We need the front top cover of a driverless tractor, 150 a year. It sheds rain and dust over the coolers and carries a 0.5 kg satellite antenna and a 0.3 kg camera. Two people must be able to take it off quickly.

Datum: the ground under the rear axle, x right, y forward, z up. The cover behind ends at y 2,200, 1,694 mm wide and 2,537 high there. The side panels below end at z 1,917, and the nose below reaches forward to y 4,120. Rubber-faced supports with M8 threads stand inside both sides at z 1,955: their faces lie at x ±832 at y 2,290, x ±787 at y 3,000 and x ±736 at y 3,700. Their screws have 22 mm sealing washers. The antenna and camera each have a 22 mm stud, on the centre line at y 2,900 and 3,750. An oil cooler underneath reaches z 2,202 at y 2,420, and is 640 wide.

Air is between -10 and 40 °C, with sun and pressure washing.

At 150 a year a cover 1.9 m long can't pay for press tools, so I vacuum-form it from 12 mm ABS over a one-sided tool, then drill and paint it. The wall is drawn 6 mm thick, and the sheet thins as it stretches: about 2.9 m² of it has to cover 4.4 m² of part and 1 m² of rear end wall, which is cut away. That takes 6 × 5.4 / 2.9 = 11 mm of sheet, so 12 mm. This is an average, and the corners come out thinner. The sides lean in by 7.5 mm per 100 of height, about 4°, so that the part comes off the tool.

It starts at y 2,208 and z 1,925, which leaves 8 mm to the neighbours. The roof clears the oil cooler by about 300 mm. The front is a 1,500 mm arc in plan, leaning back 22°, and an 80 mm radius joins it to sides and roof, as a sharp corner would draw the sheet thin.

ABS moves a lot with heat: 1,410 mm between the end screws × 0.00009 × 30 K = 3.8 mm. The six screw holes are therefore 13 mm for M8, which gives 2.5 mm each way at each end. The two stud holes are 22.5 mm. How hot the skin gets in full sun is still to be measured.

The part in FreeCAD (millimetres):

```python
"""Bonnet."""

import math
import FreeCAD as App
import Part
from FreeCAD import Vector

X = Vector(1, 0, 0)
SIDES = (1, -1)  # right, left
SKIN = 6
BELT = 1925  # lower edge of the top shell
SEAM = 8
SIDE_LEAN = 0.075  # of the shell's straight side band
SHELL_ROWS = [  # y, half width, top of the side band, shoulder set in, shoulder set down, crown
    (-900, 1168, 2110, 170, 5, 2325), (-450, 1168, 2125, 200, 5, 2425), (100, 1168, 2130, 215, 0, 2476), (520, 1168, 2130, 215, 0, 2482),
    (1000, 1095, 2170, 170, 5, 2498), (1500, 955, 2270, 75, 5, 2536), (2000, 865, 2310, 35, 5, 2545),
    (2600, 820, 2240, 55, 20, 2495), (3400, 770, 2105, 85, 20, 2340), (4250, 690, 2010, 90, 15, 2095)]
HOOD_END = 2200
NOSE_Y, NOSE_LEAN, NOSE_RADIUS, NOSE_EDGE = 4120, 22, 1500, 80
BELT_PLATE = 4
BELT_Z = BELT - 6
TAB, TAB_REACH, PAD = (36, 50, 8), 32, (30, 8)  # a tab stands on a plate, and a rubber pad lies between it and the skin
FIXINGS = (2290, 3000, 3700)  # y, on each side
STUD = 22
SKIN_HOLE = 13
ROOF_FITTINGS = {"Satellite antenna": 2900, "Front camera": 3750}  # y, on the centre line


def flipped(point, side=-1):
    return Vector(side * point.x, point.y, point.z)


def shell_row(y):
    """The sizes of the shell at y, on curves through SHELL_ROWS that never overshoot them."""
    rates = [[(v - u) / (b[0] - a[0]) for u, v in zip(a, b)] for a, b in zip(SHELL_ROWS, SHELL_ROWS[1:])]
    slopes = [rates[0], *([2 * p * q / (p + q) if p * q > 0 else 0 for p, q in zip(a, b)] for a, b in zip(rates, rates[1:])), rates[-1]]
    k = max([0] + [i for i, row in enumerate(SHELL_ROWS[:-1]) if row[0] <= y])
    step = SHELL_ROWS[k + 1][0] - SHELL_ROWS[k][0]
    t = (y - SHELL_ROWS[k][0]) / step
    return [(1 + 2 * t) * (1 - t) ** 2 * a + t * (1 - t) ** 2 * step * p + t * t * (3 - 2 * t) * b + t * t * (t - 1) * step * q
            for a, b, p, q in zip(SHELL_ROWS[k], SHELL_ROWS[k + 1], slopes[k], slopes[k + 1])][1:]


def band_point(y, z):
    return Vector(shell_row(y)[0] - SIDE_LEAN * (z - BELT), y, z)


def roof_point(y, t):
    """The right half of the roof, from the side band (t = 0) over the shoulder to the crown (t = 1)."""
    half, band, set_in, set_down, crown = shell_row(y)
    shoulder = Vector(half - set_in, y, crown - set_down)
    poles = [band_point(y, band), band_point(y, band + 0.3 * (crown - band)), shoulder, shoulder - X * set_in, Vector(0.45 * half, y, crown), Vector(0, y, crown)]
    return sum((p * (math.comb(5, k) * t ** k * (1 - t) ** (5 - k)) for k, p in enumerate(poles)), Vector())


def normal_of(surface, y, t):
    return (surface(y + 1, t) - surface(y - 1, t)).cross(surface(y, t + 0.001) - surface(y, t - 0.001)).normalize()


def under(surface, y, t, depth):
    """The point of the section at y that lies depth under the surface."""
    n = normal_of(surface, y, t)
    return surface(y, t) - Vector(n.x, 0, n.z) * (depth / (1 - n.y ** 2))


def stations(start, end):
    count = max(round((end - start) / 90), 4)
    return [start + (end - start) * k / count for k in range(count + 1)]


def spline(points, first, last):
    """A cubic spline through points at the parameters 0, 1, 2 and so on, with the end derivatives first and last."""
    n = len(points) - 1
    slopes = [first] + [Vector()] * (n - 1) + [last]
    for _ in range(40):
        for i in range(1, n):
            slopes[i] = ((points[i + 1] - points[i - 1]) * 3 - slopes[i - 1] - slopes[i + 1]) * 0.25
    poles = [points[0], points[0] + first * (1 / 3)]
    poles += [points[i] * 2 - points[i + 1] + (slopes[i] * 2 + slopes[i + 1]) * (1 / 3) for i in range(1, n)]
    poles += [points[n] - last * (1 / 3), points[n]]
    curve = Part.BSplineCurve()
    curve.buildFromPolesMultsKnots(poles, [4] + [1] * (n - 1) + [4], [float(k) for k in range(n + 1)], False, 3)
    return curve.toShape()


def shell_section(y, depth):
    right = [under(roof_point, y, k / 10, depth) for k in range(11)]
    foot = under(band_point, y, BELT - 60, depth)
    rise = (right[0] - foot).normalize() * ((roof_point(y, 0.001) - roof_point(y, 0)).Length * 100)
    roof = spline(right + [flipped(p) for p in right[-2::-1]], rise, flipped(rise) * -1)
    return Part.Wire([Part.LineSegment(foot, right[0]).toShape(), roof,
                      Part.LineSegment(flipped(right[0]), flipped(foot)).toShape(),
                      Part.LineSegment(flipped(foot), foot).toShape()])


def bonnet_body(depth):
    sections = [shell_section(y, depth) for y in stations(HOOD_END - 90, SHELL_ROWS[-1][0])]
    plain = Part.makeLoft(sections, True, False, False, 8)
    # the nose's round front leans back from the foremost point of the belt line
    front = Part.makeCylinder(NOSE_RADIUS - depth, 3000, Vector(0, -NOSE_RADIUS, -1500))
    front.Placement = App.Placement(Vector(0, NOSE_Y, BELT), App.Rotation(X, NOSE_LEAN))
    body = plain.common(front).Solids[0]
    nose = next(f for f in body.Faces if isinstance(f.Surface, Part.Cylinder))
    creases = [e for e in nose.Edges if e.BoundBox.ZMax > BELT]
    return body.makeFillet(NOSE_EDGE - depth, creases)


def drill(point, normal, d):
    """A cutter for a hole through the skin, square to its surface."""
    return Part.makeCylinder(d / 2, SKIN + 2, point + normal * 0.5, normal * -1)


def fixing(y, side):
    """Where a screw goes through the panel, so that its tab stands on the plate's face."""
    face = BELT_Z + BELT_PLATE
    normal = normal_of(band_point, y, face + TAB_REACH)
    z = face + TAB_REACH * math.sqrt(1 - normal.z ** 2) + (SKIN + PAD[1] + TAB[2]) * normal.z
    return flipped(band_point(y, z), side), flipped(normal, side)


start = HOOD_END + SEAM
end = NOSE_Y + 100
holes = [drill(*fixing(y, side), SKIN_HOLE) for side in SIDES for y in FIXINGS]
holes += [drill(roof_point(y, 1), normal_of(roof_point, y, 1), STUD + 0.5) for y in ROOF_FITTINGS.values()]

shell = bonnet_body(0).common(Part.makeBox(3000, end - start, 1000, Vector(-1500, start, BELT)))
shell = shell.cut(bonnet_body(SKIN))
for hole in holes:
    shell = shell.cut(hole)

result = shell
Part.show(result)
```
